Please design the cap that closes a pipette's ejector sleeve and receives the ejector's push. 4,000 a year; steamed at 121 °C. Heights are from the top of the fixed chassis, 110.6 x 14.6 mm.

- Neck: 9.5 mm, on the axis, with an 11 mm shoulder at 15.5 mm that stops the cap upward. A 13 mm spring round it, 14 mm long, lifts the cap.
- Push bar: an arc 12 to 14.2 mm from the axis, 16 mm wide, waiting at 17.5 mm. The head turns, so it can land anywhere round the axis, with up to 34 N. It drives the cap 7 mm, where the chassis must stop it.
- Coupling nut: on the axis, from 16 mm up, about 20.4 mm across at 17.5 mm.
- Sleeve: rim at 7.5 mm, 117 x 20.3 mm, wall 1.5 mm; round the axis it bulges on both faces to a 27.4 mm circle. Tunnels of about 4 mm, open to the sleeve's inside, 58.6 mm either side of the axis, end at -8.5 mm. It must come off by hand; the joint holds only the 2.5 N of the return.

Because the push can arrive from any side, the cap has a round collar, 27.4 mm outside and standing up to the waiting bar. Its 22 mm bore clears the nut. A 1.5 mm web inside takes the spring below and the neck's shoulder above.

A push 13 mm off the axis tries to tilt and twist a long, flat cap. A skirt reaching 6.5 mm into the sleeve stiffens it and locates it on the rim. The push itself passes rim to rim, so the latches carry only the return.

That lets them be light: two arms moulded with the cap run down the sleeve's tunnels, each with a 0.8 mm barb that hooks under the lower mouth. Pressing the rounded noses in frees the sleeve. A rib backs each arm.

Two ribs under the roof land on the chassis after 7 mm. PP bends often without cracking and takes the steam. The cap is injection moulded, with a slide each side for the barbs.

The part in FreeCAD (millimetres):

```python
"""Sleeve cap. X runs up the neck's axis; the top of the chassis is at x = 80."""

import math
import FreeCAD as App
import Part
from FreeCAD import Vector

DRAFT = 0.6
SLOPE = math.tan(math.radians(DRAFT))
EJECT = 7
CHASSIS_TOP = 80
NECK_D = 9.5
NECK_SHOULDER = 95.5
RIM = (87.5, 117, 20.3, 3.5)
WALL = 1.5
COLLAR_R = 13.7
CAP_TOP = 90
COLLAR_TOP = 97.5
SKIRT = (CHASSIS_TOP + 1, 116.7, 20.1, 3.5)
LATCH_X, LATCH_Y, LATCH_R, ARM_R, BARB = 71.5, 58.6, 3.2, 1.9, 0.8  # arm and barb


def turned(*outline, y=0):
    """Revolves an outline of (x, radius) about the X axis, or a parallel to it at y."""
    points = [Vector(px, y + radius, 0) for px, radius in outline]
    face = Part.Face(Part.makePolygon(points + points[:1]))
    return face.revolve(Vector(0, y, 0), Vector(1, 0, 0), 360)


def rounded(*sections, inset=0):
    """A ruled body through rounded rectangles (x, width, thickness, radius)."""
    wires = []
    for sx, width, thickness, radius in sections:
        y, z, r = width / 2 - inset, thickness / 2 - inset, radius - inset
        c = r * (1 - math.sqrt(0.5))
        p = [Vector(sx, py, pz) for py, pz in (
            (y, r - z), (y, z - r), (y - c, z - c),
            (y - r, z), (r - y, z), (c - y, z - c),
            (-y, z - r), (-y, r - z), (c - y, c - z),
            (r - y, -z), (y - r, -z), (y - c, c - z))]
        edges = []
        for i in (0, 3, 6, 9):
            edges.append(Part.LineSegment(p[i], p[i + 1]).toShape())
            edges.append(Part.Arc(p[i + 1], p[i + 2], p[(i + 3) % 12]).toShape())
        wires.append(Part.Wire(edges))
    return Part.makeLoft(wires, True, True)


def outside(solid, px, py, slope=0):
    """The part of a solid on the +Y side of a plane through (px, py) that falls by slope along X."""
    points = [Vector(60, py - slope * (60 - px), -10), Vector(100, py - slope * (100 - px), -10),
              Vector(100, 80, -10), Vector(60, 80, -10)]
    side = Part.Face(Part.makePolygon(points + points[:1])).extrude(Vector(0, 0, 20))
    return solid.common(side)


x, lip = RIM[0], CHASSIS_TOP + EJECT
cap = rounded(RIM, (CAP_TOP, *RIM[1:]))
cap = cap.makeFillet(1.4, [e for e in cap.Edges if e.CenterOfMass.x > CAP_TOP - 0.01])
cap = cap.fuse(rounded(SKIRT, RIM, inset=WALL + 0.05))  # the skirt stiffens the cap between the latches
cap = cap.cut(rounded((SKIRT[0], RIM[1] + 0.2, RIM[2] + 0.4, RIM[3] + 0.1), (CAP_TOP - WALL, *RIM[1:]), inset=WALL + 1.1))
cap = cap.fuse(turned((x, 0), (x, COLLAR_R), (COLLAR_TOP - 0.3, COLLAR_R - 0.2), (COLLAR_TOP, COLLAR_R - 0.5),
                      (COLLAR_TOP, 11.1), (NECK_SHOULDER, 11), (NECK_SHOULDER, 0)))
cap = cap.cut(turned((SKIRT[0], 0), (SKIRT[0], COLLAR_R - WALL + 0.1), (NECK_SHOULDER - WALL, COLLAR_R - WALL - 0.2),
                     (NECK_SHOULDER - WALL, NECK_D / 2 + 0.1), (COLLAR_TOP, NECK_D / 2 + 0.1), (COLLAR_TOP, 0)))

# these ribs land on the chassis
rib_z = RIM[2] - 4
ribs = [Part.makeBox(CAP_TOP - 1 - lip, 1, rib_z, Vector(lip, y - 0.5, -rib_z / 2)) for y in (-20, 20)]

# the latch; pressing its nose in frees the sleeve
arm = turned((LATCH_X - 1, 0), (LATCH_X - 1, ARM_R), (x, ARM_R + 0.1), (x, 0), y=LATCH_Y)
centre = Vector(LATCH_X - 0.25, LATCH_Y + BARB, 0)
curve = Part.Ellipse(centre, 3.2, ARM_R).toShape(math.pi / 2, math.pi)
sides = Part.makePolygon([centre - Vector(3.2, 0, 0), centre, centre + Vector(0, ARM_R, 0)])
nose = Part.Face(Part.Wire([curve] + sides.Edges)).revolve(centre, Vector(1, 0, 0), 360)
latch = outside(arm.fuse(nose), x, LATCH_Y + 0.25, SLOPE)

# a rib behind the arm
ends = []
for end_x in (x, LATCH_X):
    inset = (x - end_x) * SLOPE
    y, z = 3.4 / 2 - inset, 3.3 / 2 - inset
    ends.append(Part.makePolygon([Vector(end_x, LATCH_Y - 1 + i * y, j * z)
                                  for i, j in ((-1, -1), (1, -1), (1, 1), (-1, 1), (-1, -1))]))
rib = outside(Part.makeLoft(ends, True, True), LATCH_X, LATCH_Y + 0.5, 0.27)

# the ear at the arm's root
ear = turned((x, 0), (x, LATCH_R), (CAP_TOP, LATCH_R), (CAP_TOP + 1.2, LATCH_R + 0.5),
             (CAP_TOP + 1.7, LATCH_R + 0.5), (CAP_TOP + 1.7, 0), y=LATCH_Y)
ear = outside(ear, x, LATCH_Y + 0.25)
root = Part.makeBox(CAP_TOP - x, 1.8, 2 * LATCH_R - 0.1, Vector(x, LATCH_Y + 0.25 - 1.8, 0.05 - LATCH_R))
latch = latch.multiFuse([rib, ear, root]).removeSplitter()

cap = cap.multiFuse(ribs + [latch, latch.mirror(Vector(0, 0, 0), Vector(0, 1, 0))])

result = cap.removeSplitter()
Part.show(result)
```
